At the nape of a helmet, a small case carries the dial that tightens the head band, and this is its inner half, with a pad stuck to the side toward the head. Radii are from the centre of the band's curve, heights from the dial's axis. Two band tails, 23 mm high, slide past each other between radii of 90.4 and 93.6 mm; a cover closes them in at 93.8 mm and has four hooks, 5 × 1.2 mm, centred 21 mm to each side and 13.3 mm up and down, which catch at 88.4 mm. A pinion with a 5.9 mm bore and 14.6 mm tip diameter reaches in to 89.9 mm, and a knob turns above it, its outer face at 100.8 mm, kept on by a washer and a 2.9 × 9.5 mm tapping screw. A strip with a 6 mm hole hangs the case from 21 mm up. Each tail pulls with 15 N. 60,000 a year.

The part is a curved nylon plate of 58 × 33 mm, injection moulded with everything standing on one face, so that the core forms it all in a straight pull.

The plate is 1.8 mm thick, from 88.4 to 90.2 mm radius, which gives the inner tail 0.2 mm of play. Two rails guide the tails with 0.2 mm above and below. Since the pinion's teeth reach past the plate's surface, a well 0.4 mm deep and 15.4 mm across makes room, and both tails mesh over their full thickness.

The post is 5.8 mm in diameter and ends at 101.0 mm, so the washer clamps on it and leaves the knob 0.2 mm of play. Its pilot hole is 2.4 mm wide and 10 mm deep.

Four slots take the hooks, with about 1 mm inside them to bend into. A tab carries a 3.5 mm pin for the strip, loose in its 6 mm hole.

The part in CadQuery (millimetres):

```python
"""Dial housing. A curved plate with two rails for the tails, a post for pinion and knob, and a pin for the hanger."""

import math
import cadquery as cq

RACK_R = 92
BAND_T = 1.5
TAIL_W = 23
PLAY = 0.2
HANGER_W = 14
PIN_D = 3.5
PIN_Y = 21
TAB_TOP = 24
MODULE = 1
TEETH = 12
SHIFT = 0.3
PITCH_R = MODULE * TEETH / 2
TIP_R = PITCH_R + (1 + SHIFT) * MODULE
WALL, CASE_L, CASE_W, RAIL = 1.8, 58, 32, 2.2
CHANNEL = BAND_T + 1.5 * PLAY  # half its depth
RAIL_Y = TAIL_W / 2 + PLAY
HOOK_X = 21
HOOK_W = 5
HOOK_T = 1.2
FLOOR = RACK_R + CHANNEL + WALL
WELL = 0.4  # depth of the well in the plate: the pinion's teeth reach 0.3 into it, and 0.1 stays free under them
RING_H = 3
KNOB_T = 2
POST_D, PILOT_D, SCREW_L = 5.8, 2.4, 9.5  # for a 2.9 tapping screw
POST_TOP = FLOOR + RING_H + KNOB_T + 2 * PLAY
DRAFT = 1


def ring(inner, outer):
    """The room between two radii about the racks' axis."""
    return cq.Workplane("XZ").circle(outer).circle(inner).extrude(2 * CASE_W, both=True)


def hook_places():
    return [(x, y) for x in (-HOOK_X, HOOK_X) for y in (-RAIL_Y - RAIL + HOOK_T / 2, RAIL_Y + RAIL - HOOK_T / 2)]


back, start = RACK_R - CHANNEL - WALL, RACK_R - 10
rails = (
    cq.Workplane("XY", origin=(0, 0, start))
    .rarray(1, 2 * RAIL_Y + RAIL, 1, 2)
    .rect(CASE_L - 4, RAIL + 0.2)
    .extrude(15, taper=DRAFT / 2)
    .intersect(ring(back + 1, RACK_R + CHANNEL))
)

# the plate with the hanger's tab, all outer corners rounded
x, y, tab_x = CASE_L / 2, (CASE_W + 1) / 2, HANGER_W / 2
outline = (
    cq.Sketch()
    .polygon(
        [
            (-x, -y),
            (x, -y),
            (x, y),
            (tab_x, y),
            (tab_x, TAB_TOP),
            (-tab_x, TAB_TOP),
            (-tab_x, y),
            (-x, y),
            (-x, -y),
        ]
    )
    .vertices("<X or >X or <Y or >Y")
    .fillet(4)
)
housing = (
    cq.Workplane("XY", origin=(0, 0, start))
    .placeSketch(outline)
    .extrude(15, taper=DRAFT / 2)
    .intersect(ring(back, back + WALL))
    .union(rails)
)

# the pinion's well
well = cq.Workplane("XY", origin=(0, 0, back + WALL - WELL)).circle(TIP_R + 2 * PLAY).extrude(WALL)
housing = housing.cut(well)

# slots for the cover's hooks
slot_l, slot_w = HOOK_W + 0.4, HOOK_T + 1.1
widening = 2 * 15 * math.tan(math.radians(DRAFT / 2))
for x, y in hook_places():
    slot = (
        cq.Workplane("XY", origin=(x, y - math.copysign(0.45, y), start))
        .rect(slot_l, slot_w)
        .workplane(offset=15)
        .rect(slot_l + widening, slot_w + widening)
        .loft(ruled=True)
    )
    housing = housing.cut(slot)

post = (
    cq.Workplane("XY", origin=(0, 0, back + 0.5))
    .circle(POST_D / 2)
    .extrude(POST_TOP - back - 0.5, taper=DRAFT / 2)
)
pin = (
    cq.Workplane("XY", origin=(0, PIN_Y, back + 0.5))
    .circle(PIN_D / 2)
    .extrude(WALL + 2 * CHANNEL - 0.6, taper=DRAFT / 2)
)
pilot = (
    cq.Workplane("XY", origin=(0, 0, POST_TOP))
    .circle(PILOT_D / 2)
    .extrude(-SCREW_L - 0.5, taper=DRAFT / 2)
)
housing = housing.union(post).union(pin).cut(pilot)

result = housing
```
